An overload clutch lets a tool flange slip round its column. This part is the fixed core.

Heights are from the underside of the flange bearing's inner ring, in mm:
- Bearing: bore 55, 15 high. The inner ring's face is 77 across and the outer ring's, which turns with the flange, starts at 93; between them the bearing is sunk by 1. The part must clamp its inner ring to a base plate below, using the column's M16 × 100 screw; its thread starts at −19.
- The base has two 8 mm pins, 18 either side of the axis at 0 and 180°, up to 12 high.
- Six 14 mm balls in the flange, on a 76 circle at 0, 30, 105, 170, 215 and 270°. Seated, their centres are at 28.7.
- The flange leaves a space 94 across from 15 to 23.3, and a 51 bore above.
- A loose plate, bore 50.2, from 35.7 and disc springs, bore 51, from 41.7 to 70.3 press with 2.8 kN. A cover with a 48.2 bore lies on them, under an adjusting nut at 75 to 83.
- Trip at about 80 N·m; the nut must not squeeze the springs over 0.8 further.
- A switch plate goes on top with two M5 screws, 18 either side, in line with the pins.
- Greased; 40 a year.

The seat angle sets the trip torque. On a 38 mm radius, 2.8 kN gives 106 N·m times the tangent of slope plus friction. With 120° cones and a friction of 0.12 that is 80 N·m, while 90° cones would give about 135. The six seats lie in a flange 92 mm across and 8 mm thick, and follow the balls' uneven spacing.

Below the flange, a ground spigot fits the bearing. It ends 0.5 mm short of the base, so the M16 screw clamps the ring and not the spigot. Two blind holes take the base's pins.

Above it, a stem of 49.94 mm guides the springs and steps down to an M48 × 1.5 thread. The step lies 0.8 mm below the spring cover, which lands on it before the springs are squeezed too far. A deep counterbore hides the screw's head, and two M5 threads hold the switch plate.

The part is turned from 42CrMo4, so that the seats and the balls' track can be induction hardened.

CAD program (CadQuery, mm):

```python
"""Clutch hub. z = 0 is the base plate's underside, 9 mm below the underside of the bearing's inner ring."""

import cadquery as cq
from math import cos, hypot, radians, sin, tan

RUN = 0.06
SEAT = 0.025
PITCH = {4: 0.7, 5: 0.8, 6: 1, 8: 1.25, 10: 1.5, 12: 1.75, 16: 2}
CLEAR = {5: 5.5, 6: 6.6, 8: 9, 10: 11, 12: 13.5, 16: 17.5}
COUNTERBORE = {8: (14, 8.5), 10: (18, 11), 16: (26, 17)}
BASE_T = 8
STEM_TOP = 94
CROSS_RING = (55, 120, 15)
STEM_D = 50
NUT_THREAD = 48
SEAT_FLANGE = (92, 8)
BALL_D = 14
BALL_CIRCLE = 76
BALL_SINK = 1.3
SEAT_ANGLE = 120
BALL_ANGLES = (0, 30, 105, 170, 215, 270)  # no two pairs are equally far apart, so the balls seat in one position only
PRESSURE_T = 6
STACK = (100, 51, 28.6, 5)
SET_DOWN = 0.8
STEM_FLOOR = 65
STEM_SCREW = 18


def circle(d, count, start=0):
    """Points evenly spaced on a bolt circle."""
    return [(d / 2 * cos(a := radians(start + 360 * k / count)), d / 2 * sin(a)) for k in range(count)]


def chamfered(outline):
    """The corners (diameter, z) of a turned outline; a third number is the chamfer at that corner."""
    points = []
    for k, (d, z, *size) in enumerate(outline):
        for other in (outline[k - 1], outline[(k + 1) % len(outline)]) if size else ():
            share = size[0] / hypot((other[0] - d) / 2, other[1] - z)
            points.append((d + (other[0] - d) * share, z + (other[1] - z) * share))
        points += [] if size else [(d, z)]
    return points


def groove(d, start, end, depth):
    """The corners of a groove in a turned outline."""
    return [(d, start), (d - 2 * depth, start), (d - 2 * depth, end), (d, end)]


CROSS_Z = BASE_T + 1
CROSS_TOP = CROSS_Z + CROSS_RING[2]
SEAT_Z = CROSS_TOP + SEAT_FLANGE[1]
BALL_Z = SEAT_Z + BALL_D / 2 - BALL_SINK
STACK_Z = BALL_Z + BALL_D / 2 + PRESSURE_T
STACK_TOP = STACK_Z + STACK[2]
STEM_STEP = STACK_TOP - SET_DOWN
HUB_END = CROSS_Z + 0.5
THREAD_FROM = STEM_STEP + 4
STEM_THREAD = 12
BASE_DOWEL_DEPTH = 12
STEM_RELIEF = (STEM_STEP, THREAD_FROM, 1.25)
CROSS_SHAFT = CROSS_RING[0] - SEAT
HUB_SPIGOT = [(CLEAR[16], HUB_END), (CROSS_SHAFT, HUB_END, 1), (CROSS_SHAFT, CROSS_TOP), (SEAT_FLANGE[0], CROSS_TOP, 0.5), (SEAT_FLANGE[0], SEAT_Z, 0.5)]
CLUTCH_HUB = [*HUB_SPIGOT, (STEM_D - RUN, SEAT_Z, 0.5), (STEM_D - RUN, STEM_STEP), *groove(NUT_THREAD, *STEM_RELIEF), (NUT_THREAD, STEM_TOP, 1), (COUNTERBORE[16][0], STEM_TOP), (COUNTERBORE[16][0], STEM_FLOOR), (CLEAR[16], STEM_FLOOR)]
BALL_SEATS = [circle(BALL_CIRCLE, 1, angle + 0.03 * (-1) ** k)[0] for k, angle in enumerate(BALL_ANGLES)]  # staggered, which takes the balls' play out of their holes
STEM_SCREWS = circle(2 * STEM_SCREW, 2)
BASE_DOWELS = STEM_SCREWS
SEAT_DEPTH, SEAT_PILOT = BALL_SINK + BALL_D / 2 * (1 / sin(radians(SEAT_ANGLE / 2)) - 1), (4, 4)

seat_plane = cq.Workplane("XY", origin=(0, 0, SEAT_Z))
hub_end = cq.Workplane(cq.Plane(origin=(0, 0, HUB_END), xDir=(1, 0, 0), normal=(0, 0, -1)))
stem_top = cq.Workplane("XY", origin=(0, 0, STEM_TOP))

result = (
    cq.Workplane("XZ")
    .polyline([(d / 2, z) for d, z in chamfered(CLUTCH_HUB)])
    .close()
    .revolve(360, (0, 0), (0, 1))
    .copyWorkplane(seat_plane)
    .pushPoints(BALL_SEATS)
    .cskHole(SEAT_PILOT[0], 2 * SEAT_DEPTH * tan(radians(SEAT_ANGLE / 2)), SEAT_ANGLE, depth=SEAT_PILOT[1])
    .copyWorkplane(hub_end)
    .pushPoints(BASE_DOWELS)
    .hole(8, BASE_DOWEL_DEPTH)
    .copyWorkplane(stem_top)
    .pushPoints(STEM_SCREWS)
    .hole(5, STEM_THREAD)
    .copyWorkplane(stem_top)
    .pushPoints(STEM_SCREWS)
    .hole(5 - PITCH[5], STEM_THREAD + 2 * PITCH[5])
)
```
